A protractor's dial has one line per degree on an inner edge 55.3 mm in diameter. Your part turns inside it and must let the user read to 5 minutes of arc.

Origin: the pivot axis, with the reading zero on −y. The part lies in a recess 0.6 mm deep under the turning disc, and its face must be level with the dial. The recess has a round shoulder 38.4 mm in diameter and spans 124°. Two M2 screws with 3.5 mm heads enter from below at (±17, −14.5). With them slackened, the user must be able to shift the zero by at least half a degree each way, still centred on the pivot. A lens shows about 23 mm of the scale's width. There is no load beyond the screws. Oil and coolant reach it. We build 3,000 tools a year, with one in each.

Five minutes at this radius is only 0.040 mm, too fine for direct lines. I use 12 divisions over 23° on each side of zero. Each is 1°55', so successive lines meet the dial's two-degree steps 5 minutes apart. The span is about 21 mm wide, within the lens.

The piece is 304 stainless, 0.6 mm thick to fill its recess. A laser cuts the 120° blank and its slots. Both arcs are ground in one holding, so the scale stays concentric as it slides round the shoulder. The outer edge is 55 mm in diameter, 0.15 mm clear of the dial.

Lines are vees 0.1 mm wide, longer at every third and sixth, with an arrowhead at zero. Matt chrome cuts glare. The slots are 3 x 2.3 mm and run round the pivot. They give each screw 0.5 mm either way, or 1.3°.

The model, in build123d:

```python
"""Vernier."""

from math import atan2, degrees
from build123d import *

VERNIER_T = 0.6
TICK_W, TICK_DEPTH, TICK_LENGTHS = 0.1, 0.09, (1.4, 2, 2.8)
VERNIER_DIVISIONS, VERNIER_SPAN = 12, 23
INDEX_W, INDEX_L, INDEX_TIP = 1, 1.3, 1.5    # arrowhead on the vernier's zero
VERNIER_ARC, VERNIER_BORE = 120, 38.4    # it slides round a shoulder of the disc to set the zero
ZERO_SLOT_L = 3
ZERO_SLOT_W = 2.3
VERNIER_TICKS = [(n * VERNIER_SPAN / VERNIER_DIVISIONS - 90, TICK_LENGTHS[(n % 3 == 0) + (n % 6 == 0)])
                 for n in range(-VERNIER_DIVISIONS, VERNIER_DIVISIONS + 1)]
DISC_D = 55
VERNIER_SCREWS = [(-17, -14.5), (17, -14.5)]


def ticks(marks, edge_d, z):
    """Engraved vees across a scale's reading edge."""
    vee = Face(Wire.make_polygon([(0, 0, -TICK_DEPTH), (0, TICK_W, TICK_DEPTH), (0, -TICK_W, TICK_DEPTH)]))
    return [Rot(0, 0, angle) * Pos(edge_d / 2 - length, 0, z) * Solid.extrude(vee, (2 * length, 0, 0))
            for angle, length in marks]


def vernier_outline(stock=0):
    with BuildSketch() as plan:
        Circle(DISC_D / 2 + stock)
        Circle(VERNIER_BORE / 2 - stock, mode=Mode.SUBTRACT)
        corner = Vector(0, -2 * DISC_D).rotate(Axis.Z, VERNIER_ARC / 2)
        Polygon((0, 0), (-corner.X, corner.Y), corner, align=None, mode=Mode.INTERSECT)
        with Locations(*[Location((x, y), degrees(atan2(y, x)) + 90) for x, y in VERNIER_SCREWS]):
            SlotOverall(ZERO_SLOT_L, ZERO_SLOT_W, mode=Mode.SUBTRACT)
    return plan.sketch


with BuildPart() as vernier:
    extrude(vernier_outline(), VERNIER_T)
    add(ticks(VERNIER_TICKS, DISC_D, VERNIER_T), mode=Mode.SUBTRACT)
    with BuildSketch(Plane.XY.offset(VERNIER_T)), Locations((0, INDEX_TIP - DISC_D / 2)):
        Polygon((0, 0), (INDEX_W / 2, INDEX_L), (-INDEX_W / 2, INDEX_L), align=None)
    extrude(amount=-TICK_DEPTH / 2, mode=Mode.SUBTRACT)

result = vernier.part
```
